Under each motor of a toy quadcopter is an open cup, and the craft should land on something softer than the cup's rim. Design the piece that closes it. It also backs the motor and keeps its leads in.

Datum: the cup's lower rim, z up, sizes in mm. The bore is 8.6 at the rim, 8.3 from 0.4 up, and about 8.2 at the motor. The motor's rear face is at +5.5: an 8.0 can with a rim 0.5 wide round a recessed cap. Two 0.8 leads come out of the cap and leave through a notch in the cup's wall, 2.1 wide, from the rim up to +4.5. They pass it above +1.6. The cup is 9.5 outside.

A hard landing puts 8 N on each piece. It must stay in during flight and come out by hand when a motor is changed. Floors are dry. 400,000 a year.

It has to be soft, hold itself and come out again, so I make it a moulded TPE plug with no other fixing. At 8.45 mm it is squeezed by about 0.1 mm a side in the bore. A small barb, 0.15 mm proud with a long ramp above and a steep flank below, goes in easily and resists pulling out.

The plug is a cup itself: a 1.1 mm floor and a wall about 0.85 mm thick that rises 5.8 mm to the motor's rim and leaves room for the leads inside. About 10 mm² of it meets the motor's rim, so 8 N gives about 0.8 MPa there. The floor stands 0.3 mm below the cup's rim, so the rubber lands first and the rim takes over if it squashes further.

A 2 mm wide key fills the lower part of the notch and sets the angle. Above it the wall has an opening 2.4 mm wide, where the leads pass.

Only 0.3 mm of the plug stands below the cup, and that edge is bevelled, so with a key that ended flush with the cup's outside there would be nothing to grip. The key therefore runs 4 mm further out, below the leads, as a tab to pinch and pull. The tab's underside is level with the cup's rim, so the plug's floor still lands first.

The part in OpenSCAD (millimetres):

```openscad
// Foot. z = 0 is its underside, 0.3 below the cup's rim; +x points to the notch.

$fn = 96;

MOTOR_L = 20;
MOTOR_Z = 25.8;
POD_Z = 0.3;
DUCT_Z = 1.9;
GROOVE_W = 1.7;
FOOT_D = 8.45;
FOOT_BARB = 0.15;
FOOT_WALL = 0.85;
FOOT_FLOOR = 1.1;
FOOT_TAB = 4;  // the key runs on this far outside the cup, to pinch and pull

module box(size) {
    translate([-size.x / 2, -size.y / 2, 0]) cube(size);
}

module body() {
    r = FOOT_D / 2;
    top = MOTOR_Z - MOTOR_L;
    barb = [[r, DUCT_Z - FOOT_BARB], [r + FOOT_BARB, DUCT_Z], [r, DUCT_Z + 1]];
    rotate_extrude()
        polygon([
            [0, 0], [r - 0.3, 0], [r, 0.3],
            each barb,
            [r, top - 0.8], [r - 0.25, top], [r - FOOT_WALL, top],
            [r - FOOT_WALL - 0.1, FOOT_FLOOR], [0, FOOT_FLOOR]
        ]);
}

difference() {
    union() {
        body();
        translate([(FOOT_D + FOOT_TAB) / 2, 0, POD_Z])
            box([1 + FOOT_TAB, GROOVE_W + 0.3, DUCT_Z - POD_Z]);  // key, in the cup's notch, and its pull tab
    }
    translate([FOOT_D / 2, 0, DUCT_Z])
        box([4, GROOVE_W + 0.7, MOTOR_Z]);  // way for the leads
}
```
